In the moving display of a solar toy, one small gear takes the drive from below and passes it to three planets above. It turns with a 2.0 mm round steel shaft, upright in a well 10.5 mm across. Heights are from the well's floor. The driving gear (module 0.8, 22 teeth, shift −0.2) reaches up to 1.4 mm, with its axis 12.4 mm away. The planets (15 teeth, shift −0.2) lie between 3.1 and 5.7 mm, 9.6 mm from the axis. At 5.9 mm the hub of another wheel on the same shaft comes down on it. It runs at 40 rpm against light friction, but sees up to 12 mN m if a child holds the display's output. 100,000 a year are sold in kits, which children assemble by hand.

One set of teeth serves both meshes. Nine teeth of module 0.8 with a shift of +0.2 cancel the −0.2 of the mates, so both centre distances stay at their plain values, 12.4 and 9.6 mm.

The gear is 5.8 mm tall. It butts the hub above and leaves 0.1 mm over the well's floor, so pushing it home sets its height. Its tips, about 9.1 mm across, clear the well by 0.7 mm all round.

Speed and normal load are low, so ABS is enough, and injection moulding gives the teeth directly. They narrow upward by 0.6° to leave the mould. The bore clears the shaft and grips it by three crush ribs along its whole length, which a child can press on without splitting the thin gear. Whether the ribs hold or slip at 12 mN m has to be tested.

The model, in CadQuery:

```python
"""The display's small gear, the sun of its planets. Z = 0 is its underside, 0.1 mm over the well's floor.

WELL_FLOOR, and TUB_TOP, where the hub above meets the gear, are heights over the toy's drive axle.
"""

import math
import cadquery as cq

FINE_DRAFT = 0.6
PLAY = 0.2  # on the diameter of a running peg
END_PLAY = 0.1
CRUSH, RIB_ROOM, RIB_D = 0.07, 0.08, 0.5  # press fits are free bores with ribs, which crush and spare the hub
LEAD = 0.3
COARSE = 0.8
PRESSURE_ANGLE = 20
THINNING = 0.08  # a straight tooth, for backlash; this gear's take half, as the draft thins them too
SUN = (COARSE, 9, 0.2)
SHAFT_D = 2
TUB_TOP = 24.4
WELL_FLOOR = 18.5


def cos(angle):
    return math.cos(math.radians(angle))


def tan(angle):
    return math.tan(math.radians(angle))


def polar(radius, angle):
    return (radius * cos(angle), radius * math.sin(math.radians(angle)))


def pitch_radius(gear):
    return gear[0] * gear[1] / 2


def ribbed_bore(peg, height, sides=12):
    """A many-sided hole that clears a round or hexagonal peg, with three crush ribs that grip it."""
    corners = [polar((peg + RIB_ROOM) / 2 / cos(180 / sides), 30 + 360 * (k + 0.5) / sides) for k in range(sides)]
    bore = cq.Workplane("XY").polyline(corners).close().extrude(height)
    ribs = (
        cq.Workplane("XY")
        .polarArray((peg + RIB_D - CRUSH) / 2, 30, 360, 3)
        .circle(RIB_D / 2)
        .extrude(height)
    )
    return bore.cut(ribs)


def teeth(work, gear, thinning=THINNING, shrink=0, addendum=1, dedendum=1.25):
    """Draws involute teeth, the first along X; shrink moves the whole outline inward."""
    module, count, shift = gear
    pitch = pitch_radius(gear)
    base = pitch * cos(PRESSURE_ANGLE)
    tip, root = pitch + module * (addendum + shift) - shrink, pitch - module * (dedendum - shift) - shrink
    thickness = module * (math.pi / 2 + 2 * shift * tan(PRESSURE_ANGLE)) - thinning - 2 * shrink

    def involute(radius):
        angle = math.acos(min(base / radius, 1))
        return math.tan(angle) - angle

    def half(radius):
        return math.degrees(thickness / 2 / pitch + involute(pitch) - involute(radius))

    while math.radians(half(tip)) * tip < 0.15 * module:
        tip -= 0.01
    foot = base  # the root lies well below the base circle
    middle = (foot + tip) / 2
    for k in range(count):
        turn = 360 * k / count
        start = polar(root, turn - half(foot))
        work = work.lineTo(*start) if k else work.moveTo(*start)
        work = (
            work.lineTo(*polar(foot, turn - half(foot)))
            .threePointArc(polar(middle, turn - half(middle)), polar(tip, turn - half(tip)))
            .lineTo(*polar(tip, turn + half(tip)))
            .threePointArc(polar(middle, turn + half(middle)), polar(foot, turn + half(foot)))
            .lineTo(*polar(root, turn + half(foot)))
        )
    return work.close()


def tall_teeth(gear, height, thinning=THINNING / 2):
    """Teeth that narrow upward by the draft."""
    bottom = teeth(cq.Workplane("XY"), gear, thinning)
    top = teeth(bottom.workplane(offset=height), gear, thinning, height * tan(FINE_DRAFT))
    return top.loft(ruled=True)


def lead_in(peg):
    """The cone that opens the underside of a press hole."""
    radius = (peg - PLAY) / 2
    return (
        cq.Workplane("XZ")
        .polyline([(0, 0), (radius + LEAD, 0), (radius, LEAD), (0, LEAD)])
        .close()
        .revolve(360, (0, 0), (0, 1))
    )


height = TUB_TOP - WELL_FLOOR - END_PLAY
sun = tall_teeth(SUN, height).cut(ribbed_bore(SHAFT_D, height)).cut(lead_in(SHAFT_D))

result = sun
```
